- Closes one long side of an equipment cabinet and wraps round its two corners.
- Datum: the cabinet's middle, z from the floor. The cabinet is 560 mm long (x) and 430 mm wide (y).
- Four welded columns, 40 mm square, have their outer faces at x = ±278.8 and their middles at y = ±160. For this panel they offer M4 threads at y = 169, z = 230 and 660, at both ends. They may stand up to 1.5 mm off.
- End panels finish at y = 159.5.
- Base plate top at z = 140, deck underside at z = 752. The deck's corners have a radius of 21.2 mm.
- Equipment inside stays within 185 mm of the middle.
- An M4 earth stud is pressed in at x = 200, z = 260.
- Leaned on and wiped down daily.
- 600 a year, two per cart.

One sheet round both corners leaves the long side without a seam, and the two bends stiffen it. DC01 at 1.2 mm is enough for a cover that is only leaned on, and it also fills the space from the columns' faces to the cabinet's outline. With its legs held on the columns, a lean of 200 N, spread over the height at mid-length, bends it by about 200 × 560³ / (192 × 210,000 × 88) = 10 mm, and 28.8 mm are free before the equipment. The stress is some 96 MPa, and DC01 yields at 140 MPa or more. The sheet is painted, because bare DC01 would rust under the daily wiping; the paint is masked off round the earth stud.

The blank is laser cut and its corners are bent on a press brake, with a radius punch, to 20 mm inside, 21.2 mm outside, so it follows the deck's corners. The bends begin at y = 193.8, past the columns' edge at y = 180, so the short legs lie flat on the columns. They end at y = 160.5, which leaves a 1 mm seam to the end panels. The height is 610 mm, with 1 mm free above and below.

The four screw holes are level slots of 4.5 × 7.5 mm, because the columns are welded and may stand off. A 4 mm hole takes the earth stud.

The model, in CadQuery:

```python
"""Side shell."""

import cadquery as cq

DECK = 760  # floor to the deck's top
CLEAR = {2: 2.4, 2.5: 2.9, 3: 3.4, 4: 4.5, 5: 5.5, 6: 6.6, 8: 9}
CASTOR_HEIGHT = 128
CABINET = (560, 430)
CABINET_CORNER = 20
DECK_T = 8
BASE_T = 12
COLUMN_Y = 160
PANEL_T = 1.2
PANEL_BOLT, PANEL_BOLT_Y, PANEL_BOLT_ZS, PANEL_GAP = 4, 9, (230, 660), 1
WELD_PLAY = 3  # how much longer than wide the screw slots are, as the welded columns may stand off
FLOOR_Z, UNDER_DECK = CASTOR_HEIGHT + BASE_T, DECK - DECK_T
STUD = 4
STUD_Z = 260
SHELL_STUD_X = 200

PANEL_ZS = (FLOOR_Z + PANEL_GAP, UNDER_DECK - PANEL_GAP)
SHELL_Y = COLUMN_Y + PANEL_GAP / 2


def rounded_block(inset, radius):
    """The cabinet's end as a block, set in from its sides and back, with the back corners rounded."""
    return (
        cq.Workplane("XY", origin=(0, SHELL_Y, PANEL_ZS[0]))
        .box(
            CABINET[0] - 2 * inset,
            CABINET[1] / 2 - inset - SHELL_Y,
            PANEL_ZS[1] - PANEL_ZS[0],
            centered=(True, False, False),
        )
        .edges("|Z and >Y")
        .fillet(radius)
    )


def make_side_shell():
    shell = rounded_block(0, CABINET_CORNER + PANEL_T).cut(rounded_block(PANEL_T, CABINET_CORNER))

    slots = (
        cq.Workplane("YZ")
        .pushPoints([(COLUMN_Y + PANEL_BOLT_Y, z) for z in PANEL_BOLT_ZS])
        .slot2D(WELD_PLAY + CLEAR[PANEL_BOLT], CLEAR[PANEL_BOLT])
        .extrude(CABINET[0], both=True)
    )
    stud_hole = (
        cq.Workplane("XZ", origin=(SHELL_STUD_X, CABINET[1] / 2, STUD_Z))
        .circle(STUD / 2)
        .extrude(PANEL_T)
    )
    return shell.cut(slots).cut(stud_hole)


result = make_side_shell()
```
